This is the frame of a two-finger robot claw, 6,000 a year, which stands on a rolling disc and carries the claw's servo behind it and most of the linkage in front. Measured across and up from the centre of the disc's face, it is clamped by two M3 screws at (±5, 7) above a 2.4 mm high screw head; the servo's output comes through at (15, 24), where its 13 mm boss reaches 1 mm past the frame's rear face, and its ears are held by M3 screws at three of the points (1, 19), (1, 29), (49.5, 19) and (49.5, 29). A gear of 15 mm pitch radius on the output meshes with its partner, which turns on a 3 mm shank at (−15, 24) and needs its centre true to ±0.2 mm, two pairs of links swing on 3 mm shanks at (±5, 44), one link of each pair in front of the frame and one 0.5 mm behind it, and the disc may twist the whole claw with 1.1 N m.

Everything mounts square to one plane, so the frame is a flat plate. I blank it from 2 mm 6061-T6, which needs no folding.

The gear centres matter most. The ear screws have clearance, so they can't set them. A 13.1 mm hole takes the 13 mm boss instead, and one jig reams it together with the three pivots at 3.05 mm. The boss can then sit only 0.05 mm off centre.

The lower edge is 3 mm above the disc, clear of the screw head. An arm 15 mm wide runs out to 53 mm for the far ear holes and has a window in it. Those two holes leave only 0.9 mm to the long edges, too little to punch, so they are drilled.

The whole twist enters at the two clamping screws, where their holes leave about 17 mm of width: 3 × 1,100 / (17 × 4) = 49 MPa, against some 140 MPa at which 6061-T6 yields in shear. Even if all of it went on past the 8 mm hole near the top, where about 23 mm of width is left, it would give 3 × 1,100 / (23 × 4) = 36 MPa there.

CAD program (CadQuery, mm):

```python
"""Palm."""

import cadquery as cq

SHEET = 2
BORE = 8
CLEAR = 3.2
SERVO_OFFSET = 10.25  # output from the middle of the case
BOSS_D = 13
EAR_PITCH = 48.5
EAR_ROW = 10
MODULE = 1.5
GEAR_TEETH = 20
GEAR_X, GEAR_Y = MODULE * GEAR_TEETH / 2, 24
GUIDE_X, GUIDE_Y = 5, 44
PALM_BOTTOM, PALM_TOP, PALM_NECK, PALM_HEAD = 3, 48, 8.5, 9
PALM_HIP, PALM_ARMPIT, PALM_SHOULDER = (-21, 22), 21.5, 23
PALM_HOLES = ((37, BORE), (13, 3.5))
PALM_PILOT = BOSS_D + 0.1  # takes the servo's boss, and so sets the gears' centre distance
FRAME_END, FRAME_WIDTH = 53, 15
WINDOW_FROM, WINDOW_TO, WINDOW_WIDTH = 25, 46, 7.6
FOOT_HOLE_PITCH, FOOT_HOLE_HEIGHT = 10, 7
PIVOT_HOLE = 3.05  # reamed, to run on a screw's plain 3 h9 shank
EAR_HOLES = [(-SERVO_OFFSET + end * EAR_PITCH / 2, side * EAR_ROW / 2) for end in (1, -1) for side in (1, -1)]
FRAME_HOLES = [(GEAR_X - x, GEAR_Y - y) for x, y in EAR_HOLES]
PALM_PIVOTS = [(-GEAR_X, GEAR_Y), (GUIDE_X, GUIDE_Y), (-GUIDE_X, GUIDE_Y)]


low, high = GEAR_Y - FRAME_WIDTH / 2, GEAR_Y + FRAME_WIDTH / 2
palm = (
    cq.Workplane("XY")
    .polyline([(-PALM_NECK, PALM_BOTTOM), (PALM_NECK, PALM_BOTTOM), (PALM_ARMPIT, low), (FRAME_END, low), (FRAME_END, high),
               (PALM_SHOULDER, high), (PALM_HEAD, PALM_TOP), (-PALM_HEAD, PALM_TOP), PALM_HIP])
    .close()
    .extrude(SHEET)
    .edges("|Z and (not <X)").fillet(SHEET)
    .edges("<X").fillet(3 * SHEET)  # the hip
)
window = (
    cq.Workplane("XY")
    .center((WINDOW_FROM + WINDOW_TO) / 2, GEAR_Y)
    .rect(WINDOW_TO - WINDOW_FROM, WINDOW_WIDTH)
    .extrude(SHEET)
    .edges("|Z").fillet(SHEET / 2)
)
palm = palm.cut(window).faces(">Z").workplane(origin=(0, 0, SHEET))
palm = palm.pushPoints([(GEAR_X, GEAR_Y)]).hole(PALM_PILOT)
for y, d in PALM_HOLES:
    palm = palm.pushPoints([(0, y)]).hole(d)
palm = palm.pushPoints(PALM_PIVOTS).hole(PIVOT_HOLE)
palm = palm.pushPoints([(s * FOOT_HOLE_PITCH / 2, FOOT_HOLE_HEIGHT) for s in (1, -1)] + FRAME_HOLES).hole(CLEAR)

result = palm
```
